- Job: seat for the flange of a wall heater, behind the chamber of a vacuum drying oven. The heater must come off again from behind.
- Datum: middle of the chamber's back wall, on its outer face. The wall is 4 mm stainless 304 with vacuum inside, and has to stay tight.
- Heater flange: 1.5 mm thick, with a 4.5 mm hole for M4. The hole lies 195 mm to the side, and the flange's front face 8 mm behind the wall.
- Room: the wall is flat out to 210 mm from the middle, where its round corner starts.
- Load: 0.237 kg x 9.81 = 2.3 N, plus the pull when terminals are unplugged. The heater's far end is free to grow.
- Heat: the chamber's heated side walls may reach an estimated 265 °C.
- Quantity: 2400 a year.

The heater needs a thread, but a hole through the 4 mm wall would open the vacuum. The thread therefore sits in a separate pad that is TIG-welded to the outside.

The pad is laser-cut from 8 mm plate, which puts the flange at its given distance. An M4 x 8 screw passes the 1.5 mm flange and holds in 6.5 mm of thread. It ends 1.5 mm before the wall, so it clamps the flange instead of bottoming.

The outline is 20 x 20 mm with R3 corners. Its outer edge lies 205 mm from the middle, 5 mm short of the wall's round corner, so the pad sits flat for welding. The M4 hole is drilled and tapped through the centre.

304 matches the wall: it welds to it, grows with it when hot, and can be passivated together with the chamber.

The model, in CadQuery:

```python
"""Heater pad. Origin: middle of the face that the heater's flange lies on; z points away from the chamber, whose wall is at z = -8."""

import cadquery as cq

PAD_R = 3
PAD = 8
HEATER_PAD = (20, 20)

result = (
    cq.Workplane("XY")
    .workplane(offset=-PAD)
    .rect(*HEATER_PAD)
    .extrude(PAD)
    .edges("|Z")
    .fillet(PAD_R)
    .faces(">Z")
    .workplane(origin=(0, 0, 0))
    .hole(4)  # M4
)
```
